- Carries the motor whose lead screw drives a carriage to and fro in an autosampler.
- Datum: the floor under the screw's axis; y along the screw, toward the carriage; x across; z up.
- Screw axis at z 28. The carriage comes right up to y 0, so nothing may stand beyond that plane.
- Motor: 27 mm across, 22 mm long, on the side away from the carriage. It has a 10 mm centring collar, 1.5 mm high, and a 2 mm flange with 3.4 mm holes 17.5 mm above and below the axis.
- Floor: 1 mm sheet with 3.6 mm holes at x ±8, y -20.
- A sheet wall stands at x 22.5.
- Load: the carriage weighs about 0.7 kg; at 1 g of acceleration it pushes with 7 N along the screw.
- Dry, indoors. 1,500 a year.

An angle does this job: an upright for the motor and a foot for the floor. It is cut in 28 mm slices from an extruded section, so the square corner comes with the profile and only holes remain to be made.

The foot points away from the carriage and lies under the motor. It takes no length of its own there, as 28 mm of foot covers the 22 mm motor and its flange. The motor's body hangs 10.5 mm above it.

The upright is 52 mm high, enough for the upper flange hole at 45.5 mm. Its 10.1 mm hole centres the motor's collar and so sets the screw's height. Motor and floor screws go into M3 threads in the bracket itself, without nuts.

Both legs are 4 mm thick, for the threads rather than for strength: 7 N acting 24 mm above the foot gives 168 N mm, and 168 / (28 x 4² / 6) = 2.25 N/mm².

The part in OpenSCAD (millimetres):

```openscad
// Motor bracket.

$fn = 96;

FLOOR = 16;
EARS = [[0, -17.5], [0, 17.5]];
TRAVERSE_AT = [222, 44];
BRACKET_T = 4;
BRACKET_FEET = [[-8, -20], [8, -20]];

BRACKET_W = 28;
BRACKET_SECTION = [[0, 0], [0, 52], [-BRACKET_T, 52], [-BRACKET_T, BRACKET_T], [-28, BRACKET_T], [-28, 0]];

z = TRAVERSE_AT[1] - FLOOR;
eps = 0.01;

module holes(d, depth, at = [[0, 0]]) {
    for (p = at)
        translate([p[0], p[1], -eps])
            cylinder(d = d, h = depth + 2 * eps);
}

module bracket() {
    difference() {
        translate([-BRACKET_W / 2, 0, 0])
            rotate([90, 0, 90])
                linear_extrude(BRACKET_W)
                    polygon(BRACKET_SECTION);

        translate([0, 0, z])
            rotate([90, 0, 0]) {
                holes(10.1, BRACKET_T);
                holes(3, BRACKET_T, EARS);
            }

        holes(3, BRACKET_T, BRACKET_FEET);
    }
}

bracket();
```
